- Cross beam of a laser marker's portal; a carriage runs along it. Datum: left end, front face, mid-height; y to the rear.
- Uprights: 815 mm apart, screwed on with M8 at y = 25 and 90, z = ±56, and dowelled with 4 mm pins at y = 50, z = ±59.
- Guides: a 15 mm rail, 700 long, from 5 mm off the left end, above and below at y = 50, seats at z = ±63, M4 screws at 60 pitch. They must lie parallel.
- Ball screw: axis at y = 80, z = 0. Its nut housing is 52 high, and reaches 20 ahead of the axis and 44 behind it.
- Screw's end support: seat at y = 56, 790 from the left, two M5 screws 38 apart.
- Switch brackets: M8 in the rear face, 21 and 689 from the left, z = 38.
- Front cable clamp: M5 screws, 806 from the left, z = 12 and 36.
- Load: 420 N down and 120 N m of twist, anywhere along the travel.
- Laser dust falls in front. 150 a year.

Twist decides this section. The screw wants a channel in the back, but a plain open channel in 3.5 mm wall has a torsion constant of only about 5,000 mm⁴. I run the wall on round the channel, so the beam is one closed cell, 100 deep and 130 high. That gives about 2.3 million mm⁴, and 120 N m at mid-span twists it 0.4 mrad.

Such a shape is cheap only as an extrusion, in 6063. The channel is 60 high, so the nut housing clears it by 4 mm above and below. It opens to the rear, away from the dust.

Local pads carry the threads: 10 mm under each rail, 10 mm behind the switch brackets, and a 5 mm web for the screw's support. Four ports take the uprights' M8 screws.

An extruded face isn't straight enough for rails. Each gets a milled seat, 2 mm deep and 16 wide, with a shoulder that the rail is pushed against. Eight millimetres remain for the M4 threads. The seats stay free of powder.

CAD program (FreeCAD, mm):

```python
"""Beam."""

import FreeCAD as App
import Part
from FreeCAD import Vector

RIGHT, LEFT, BACK, FRONT, UP, DOWN = (
    Vector(1, 0, 0), Vector(-1, 0, 0), Vector(0, 1, 0), Vector(0, -1, 0), Vector(0, 0, 1), Vector(0, 0, -1))


def pm(size, middle=0):
    return middle - size, middle + size


def grid(us, vs):
    return [(u, v) for u in us for v in vs]


def row(count, pitch, middle=0):
    return [middle + (k - (count - 1) / 2) * pitch for k in range(count)]


CLEAR = {3: 3.4, 4: 4.5, 5: 5.5, 6: 6.6, 8: 9, 12: 13}
PORT = 6.8  # an extruded screw port, at the core size of M8
DOWEL_TIGHT = 3.98
X_RANGE = (-130, 370)
RAIL_W = 15
RAIL_PITCH = 60
X_RAIL_HOLES = 12
SEAT_W, SEAT_DEEP, RAIL_PAD = 16, 2, 10  # each rail lies in a milled seat, against one of its shoulders
SUPPORT_HOLES = pm(19)
LIMIT_BOLT = -24
BUFFER_L = 10
UPRIGHT_W = 40
LEFT_UPRIGHT_X, RIGHT_UPRIGHT_X = -305, 550
BEAM_X0, BEAM_X1 = LEFT_UPRIGHT_X + UPRIGHT_W / 2, RIGHT_UPRIGHT_X - UPRIGHT_W / 2
BEAM_Z = 782
BEAM_D = 100
BEAM_H = 130
BEAM_WALL = 3.5
BEAM_WEB, BEAM_WEB_T, BEAM_RAIL, BEAM_PORTS, BEAM_DOWEL_IN = 56, 5, 50, grid((25, 90), pm(56)), 12
BEAM_DOWELS, BEAM_STRIP = grid((BEAM_RAIL,), pm(59)), 10
X_RAIL_X = 70
X_SUPPORT_X = 505
X_LIMIT_Z = 38
HARNESS_Z = 806
HARNESS_SCREWS = [(0, z) for z in pm(12)]
FACE_SCREW_X = 521
COLUMN_X = -50
NUT_PLATE_W = 100
X_LIMITS = (COLUMN_X + X_RANGE[0] - NUT_PLATE_W / 2 - BUFFER_L, COLUMN_X + X_RANGE[1] + NUT_PLATE_W / 2 + BUFFER_L)


def top(z, points):
    return [(Vector(x, y, z), UP) for x, y in points]


def under(z, points):
    return [(Vector(x, y, z), DOWN) for x, y in points]


def right(x, points):
    return [(Vector(x, y, z), RIGHT) for y, z in points]


def left(x, points):
    return [(Vector(x, y, z), LEFT) for y, z in points]


def back(y, points):
    return [(Vector(x, y, z), BACK) for x, z in points]


def front(y, points):
    return [(Vector(x, y, z), FRONT) for x, z in points]


def shifted(points, u, v):
    return [(a + u, b + v) for a, b in points]


def seat(middle):
    """Across a rail's seat: the rail lies against the first shoulder."""
    return middle - RAIL_W / 2, middle - RAIL_W / 2 + SEAT_W


def drill(shape, spots, d, depth):
    return shape.cut([Part.makeCylinder(d / 2, depth, origin, way * -1) for origin, way in spots])


def clear(shape, spots, m, depth):
    return drill(shape, spots, CLEAR[m], depth)


def block(xs, ys, zs, radius=0):
    """A box between the given limits, its edges along X rounded."""
    size = [abs(b - a) for a, b in (xs, ys, zs)]
    box = Part.makeBox(*size, Vector(min(xs), min(ys), min(zs)))
    if radius:
        box = box.makeFillet(radius, [e for e in box.Edges if e.BoundBox.XLength > size[0] / 2])
    return box


X_RAIL_SCREWS, X_LIMIT_BOLTS = row(X_RAIL_HOLES, RAIL_PITCH, X_RAIL_X), (X_LIMITS[0] + LIMIT_BOLT, X_LIMITS[1] - LIMIT_BOLT)


def beam_profile():
    """One closed cell round the screw's channel, for stiffness against twist."""
    h, wall, mouth = BEAM_H / 2, BEAM_WALL, 30
    xs = (0, BEAM_X1 - BEAM_X0)
    part = block(xs, (0, BEAM_D), pm(h), 2)
    part = part.cut(block(xs, (wall, BEAM_D - wall), pm(h - wall), 1))
    part = part.fuse(block(xs, (BEAM_WEB - BEAM_WEB_T, BEAM_D), pm(mouth + wall))).removeSplitter()
    part = part.cut(block(xs, (BEAM_WEB, BEAM_D), pm(mouth)))
    for s in pm(1):
        part = part.fuse(block(xs, pm(11, BEAM_RAIL), (s * (h - RAIL_PAD), s * (h - 1)))).removeSplitter()
        part = part.cut(block(xs, (0, 1), (s * (h - 8), s * (h - 5))))  # the two lines on its face
    for y, z in BEAM_PORTS:
        part = part.fuse(block(xs, (y - 7, min(y + 7, BEAM_D - 1)), pm(7, z), 2)).removeSplitter()
    part = part.fuse(block(xs, (BEAM_D - BEAM_STRIP, BEAM_D - 1), (mouth + 1, X_LIMIT_Z + 7))).removeSplitter()
    return drill(part, left(0, BEAM_PORTS), PORT, xs[1])


h, length = BEAM_H / 2 - SEAT_DEEP, BEAM_X1 - BEAM_X0
part = beam_profile()
for s in pm(1):
    part = part.cut(block((0, length), seat(BEAM_RAIL), (s * h, s * (h + SEAT_DEEP))))
part = drill(part, left(0, BEAM_PORTS) + right(length, BEAM_PORTS), 8, 20)
part = drill(part, left(0, BEAM_DOWELS) + right(length, BEAM_DOWELS), DOWEL_TIGHT, BEAM_DOWEL_IN + 2)
rails = [(x - BEAM_X0, BEAM_RAIL) for x in X_RAIL_SCREWS]
part = drill(part, top(h, rails) + under(-h, rails), 4, RAIL_PAD - SEAT_DEEP)
part = drill(part, back(BEAM_D, [(x - BEAM_X0, X_LIMIT_Z) for x in X_LIMIT_BOLTS]), 8, BEAM_STRIP)
part = drill(part, back(BEAM_WEB, grid((X_SUPPORT_X - BEAM_X0,), SUPPORT_HOLES)), 5, BEAM_WEB_T)
part = clear(part, front(0, shifted(HARNESS_SCREWS, FACE_SCREW_X - BEAM_X0, HARNESS_Z - BEAM_Z)), 5, BEAM_WALL)

result = part.removeSplitter()
Part.show(result)
```
